- Holds a thin wooden board clear of the table; eight under each tabletop parking lot, 80 a year.
- The deepest thing under the board is a supply socket, whose screw heads hang 8.3 mm below the board's underside. Nothing may touch the table.
- One of the eight stands among four T-nut rims, each 8 mm across, centred at (±24.5, ±23) mm from the foot's centre. It must not lie on them.
- Load on one foot: at worst the lot's whole weight, 6 N, and a hand's 10 N.
- Dry classroom, flat tables.

The height comes first: 9 mm leaves 0.7 mm under the lowest screw heads. I make the foot a plain block of MDF, 40 mm square, sawn from strip. One saw setting then cuts all 80, and the material has no grain that could split at a small block's edge.

The square also fits the tightest place. Its corner, at (20, 20), lies 5.4 mm from the nearest rim's centre, so 1.4 mm stays free. Strength plays no part: 16 N on 1600 mm2 is 0.01 MPa. The broad top gives a good area for glue and supports a patch of the thin board, where a narrow peg would support only a point.

The model, in build123d:

```python
"""Foot."""

from build123d import *

FOOT_W, FOOT_H = 40, 9
ON_Z = (Align.CENTER, Align.CENTER, Align.MIN)

with BuildPart() as foot:
    Box(FOOT_W, FOOT_W, FOOT_H, align=ON_Z)

result = foot.part
```
